A hydraulic fan motor sits in the middle of a round air duct. This part takes its oil out through the duct's skin to a hose. One feeds, one returns; 24 a year.

Datum: duct axis.
- Motor port: G3/4, facing outward, its face 23 mm from the axis; a bonded seal, 35 mm across and 2 mm thick, lies on it.
- Duct skin: outside radius 272 mm, passed 55 mm off centre through a grommet with a 40 mm bore.
- On the skin, across the duct: a rib on one side of the tube, 35 mm from the tube's axis, and a plate on the other, 32 mm from it. Both stand out further than the tube's end.
- Hose fitting: G3/4 stud, 16 mm long, with its own bonded seal; it seats 286 mm from the axis.
- 210 bar, 57 L/min, vibration, damp air at about 30 m/s.
- It must be fitted and tightened from outside the duct.

A hose inside the duct would flap in the air stream, so the oil goes through a rigid tube. I saw it from 40 × 12 mm hydraulic tube in S355, thread it and zinc it. The 40 mm outside fills the grommet and gives a broad shoulder for the 35 mm seal.

From seal to outer end it measures 261 mm. A G3/4 thread, 16 mm long, goes into the motor; the far end is tapped G3/4 like the motor's own port, 22 mm deep. About 20 mm stand outside the skin, long enough for six flats, 36 mm across and 12 mm long. Two flats would need an open spanner, but a 36 mm one is about 76 mm wide, and rib and plate leave 67 mm. With six, an ordinary 36 mm socket, about 50 mm outside, goes over the end and clears the plate by 7 mm.

57 L/min through the 16 mm bore runs at 4.7 m/s. Under pressure the tapped end is weakest, with 4.8 mm of wall under the flats. At 21 MPa the thick-tube formula gives about 70 MPa there, a fifth of the yield. The groove behind the male thread has less wall, 3.95 mm, but round the 16 mm bore that gives only about 55 MPa.

The part in build123d (millimetres):

```python
"""Port tube."""

import math
from build123d import *

G_THREE_QUARTER = (26.44, 1.814)
PORT_REACH = 286
FAN_HEAD = (46, 154)
BONDED_SEAL = 2
TUBE_SEAT = FAN_HEAD[0] / 2 + BONDED_SEAL
PORT_TUBE = ((40, 12), G_THREE_QUARTER, 16, PORT_REACH - TUBE_SEAT)
PORT_FLATS = 36
FLATS_LENGTH = 12
PORT_RUN_OUT = 6
Z = Vector(0, 0, 1)
CUT = Mode.SUBTRACT


def width(span):
    return span[1] - span[0]


def block(x, y, z, mode=Mode.ADD, corner=0, along=Axis.Z):
    """A box over three spans, with its edges along one axis rounded."""
    box = Solid.make_box(width(x), width(y), width(z), Plane((x[0], y[0], z[0])))
    add(box.fillet(corner, box.edges().filter_by(along)) if corner else box, mode=mode)


def holes(diameter, points, way, depth):
    """Holes that start at these points."""
    add([Solid.make_cylinder(diameter / 2, depth, Plane(Vector(p), z_dir=way)) for p in points], mode=CUT)


def outline(points, *rounds):
    """A polygon; rounds are (radius, numbers of corners)."""
    with BuildSketch() as sketch:
        Polygon(*points, align=None)
        for radius, corners in rounds:
            fillet([sketch.vertices().sort_by_distance(Vector(points[k]))[0] for k in corners], radius)
    return sketch.sketch


def turned(points, *rounds, mode=Mode.ADD):
    """A body of revolution about Z from points (radius, z)."""
    revolve(Plane.XZ * outline(points, *rounds), Axis.Z, mode=mode)


def thread_relief(thread):
    """Diameter and width of the groove that a thread runs out in."""
    d, pitch = thread
    return round(d - 1.4 * pitch, 1), math.ceil(1.5 * pitch)


def threaded_tube(tube, thread, run, plain):
    """A tube with a male thread above its shoulder at z = 0."""
    outside, bore, r, (root, wide) = tube[0] / 2, tube[0] / 2 - tube[1], thread[0] / 2, thread_relief(thread)
    turned([(bore, -plain), (outside, -plain), (outside, 0), (root / 2, 0), (root / 2, wide), (r, wide), (r, run - 1), (r - 1, run), (bore, run)])


def motor_tube(tube, thread, run, plain, flats):
    """It is screwed into the fan motor from outside the duct, onto a bonded seal, and ends there in a port like the motor's own.
    Its origin lies on the shoulder, 25 mm from the duct axis, and z points into the motor."""
    with BuildPart() as part:
        threaded_tube(tube, thread, run, plain)
        holes(thread[0], [(0, 0, -plain)], Z, run + PORT_RUN_OUT)
        with PolarLocations(0, 6):  # six flats for a socket: an open spanner doesn't fit between rib and plate
            block((flats / 2, tube[0]), (-tube[0], tube[0]), (-plain, FLATS_LENGTH - plain), CUT)
    return part.part


result = motor_tube(*PORT_TUBE, PORT_FLATS)
```
